Between a servo and a toy robot's arm, this part must drive without play at 0.06 N·m, slip near 0.1 N·m when a child forces the arm, and then find its place again. Measured outward from the arm's seam plane, the servo's 21-tooth, 4.8 mm spline with its M2 thread ends at z -12 and its collar at z -15; the arm's 12 mm ABS hub ends at z -10.8 in two opposite ridges, above and below the axis when the arm hangs, 2.2 mm high, that fall away over 45° to each side outside 3.9 mm radius, and a spring of 19 to 23 N, 5.1 mm inside, presses it inward from a washer at z 3.8. A fixed ring, 12.2 mm inside and 17.8 mm outside, ends at z -12.4 and must take any outward pull; a fixed 4.2 mm post stands 8.6 mm above the axis, the arm swings from 20° back to 90° forward, with fixed stops 5° past each end, and 20,000 are needed a year.

The ridges slide under load whenever the arm is forced, so I choose acetal, which runs well on greased ABS, and mould the cam, stem and spline socket in one piece.

Two V grooves, 2.2 mm deep, match the hub's ridges. Their flanks rise at about 30° at the mean radius of 4.9 mm. With friction of 0.2 the slip torque is 19 to 23 N × 4.9 mm × tan 41°, or 0.08 to 0.10 N·m. The spring closes the V, so there is no play. It also brings back an arm forced by up to about 40°. Forced further, the ridges rest on the level top, and the arm is back in place only after the servo has swept it against a stop and turned the grooves under the ridges again.

A 4.8 mm stem runs through the spring to the washer. One M2 screw through it clamps washer and shaft to the servo, whose spline enters 2.5 mm.

A flange of 8.8 mm radius carries a raised rim 0.2 mm from the fixed ring. Here the part misses the brief: the ring must take any pull on the arm, but the servo carries it until its output has given by 0.2 mm and the rim meets the ring. A shim of about 0.2 mm between the spline's end and the floor of its socket must close this gap, picked at assembly so that the greased rim just touches the ring; the spline then still enters 2.3 mm. The flange covers only 140°, because a full disc would hit the post.

The model, in CadQuery:

```python
"""Shoulder shaft, as the arm hangs: z runs outward from the arm's seam plane, and x up from the axis to the fixed post."""

import math
import cadquery as cq

DRAFT = 0.7
PLAY = 0.2  # round a moulding that lies in another; on the diameter in running fits
LEAD_IN = 0.4
SPLINE_D, SPLINE_TEETH, SPLINE_GRIP = 4.8, 21, 2.5  # 21-tooth micro servo spline
MOUNT_HUB = -12.4
BUSH_BORE = 12
BUSH_D = 14
END_PLAY = 0.2
SHAFT_FLOOR, SHAFT_TOP, SHAFT_R, STEM_D, THRUST_R, THRUST_HALF = -12, 3.8, (BUSH_BORE - PLAY) / 2, 4.8, 8.8, 70
CAM_TOP = -11
CAM_RISE = 2.2
CAM_HALF = 45
CAM_R = 3.9


def polar(r, angle):
    return r * math.cos(math.radians(angle)), r * math.sin(math.radians(angle))


def sector(radii, angles, z0, z1, draft=DRAFT):
    """A part of a ring between two radii and two angles at z0; it widens toward z1 by the draft."""
    ends = []
    for z, grow in ((z0, 0), (z1, abs(z1 - z0) * math.tan(math.radians(draft)))):
        more = math.degrees(grow / radii[0])
        inner, outer = ([polar(r, a) for a in (angles[0] - more, sum(angles) / 2, angles[1] + more)] for r in (radii[0] - grow, radii[1] + grow))
        end = (
            cq.Workplane("XY", origin=(0, 0, z))
            .moveTo(*inner[0])
            .threePointArc(inner[1], inner[2])
            .lineTo(*outer[2])
            .threePointArc(outer[1], outer[0])
            .close()
        )
        ends.append(end.val())
    return cq.Workplane(obj=cq.Solid.makeLoft(ends, True))


def spline_socket(z0, z1):
    """The room for a servo's spline."""
    root, tip, half = SPLINE_D / 2 - 0.2, SPLINE_D / 2 + 0.02, 360 / SPLINE_TEETH / 2
    points = [polar(r, 2 * half * k + share * half) for k in range(SPLINE_TEETH) for r, share in ((tip, -0.4), (root, -0.25), (root, 0.25), (tip, 0.4))]
    return cq.Workplane("XY", origin=(0, 0, z0)).polyline(points).close().extrude(z1 - z0)


def cam_flanks(inner):
    """What lies above the four helical flanks of the two V grooves, from the radius inner outward."""
    flanks = []
    for left in (False, True):
        rails = [
            cq.Wire.makeHelix(CAM_RISE * 360 / CAM_HALF, CAM_RISE + 0.5, r, cq.Vector(0, 0, CAM_TOP - CAM_RISE), lefthand=left).Edges()[0]
            for r in (inner, BUSH_D / 2)
        ]
        flank = cq.Workplane(obj=cq.Solid.extrudeLinear(cq.Face.makeRuledSurface(*rails), cq.Vector(0, 0, 2 * CAM_RISE)))
        flanks += [flank, flank.rotate((0, 0, 0), (0, 0, 1), 180)]
    return flanks


low, r, stem = SHAFT_FLOOR - SPLINE_GRIP, SHAFT_R, STEM_D / 2
shaft = (
    cq.Workplane("XZ")
    .polyline([(1.28, low), (r, low), (r - 0.04, CAM_TOP), (stem, CAM_TOP), (stem - 0.15, SHAFT_TOP - LEAD_IN), (stem - LEAD_IN, SHAFT_TOP), (1.1, SHAFT_TOP)])
    .close()
    .revolve(360, (0, 0, 0), (0, 1, 0))
)
for flank in cam_flanks(CAM_R - PLAY):
    shaft = shaft.cut(flank)
shaft = shaft.union(sector((r - 0.5, THRUST_R), (180 - THRUST_HALF, 180 + THRUST_HALF), CAM_TOP - CAM_RISE - 0.05, low))
shaft = shaft.union(sector((BUSH_D / 2, THRUST_R - 0.1), (181 - THRUST_HALF, 179 + THRUST_HALF), MOUNT_HUB - END_PLAY, low + 0.5))  # hands a pull on the arm to the fixed ring
shaft = shaft.cut(spline_socket(low - 1, SHAFT_FLOOR))

result = shaft
```
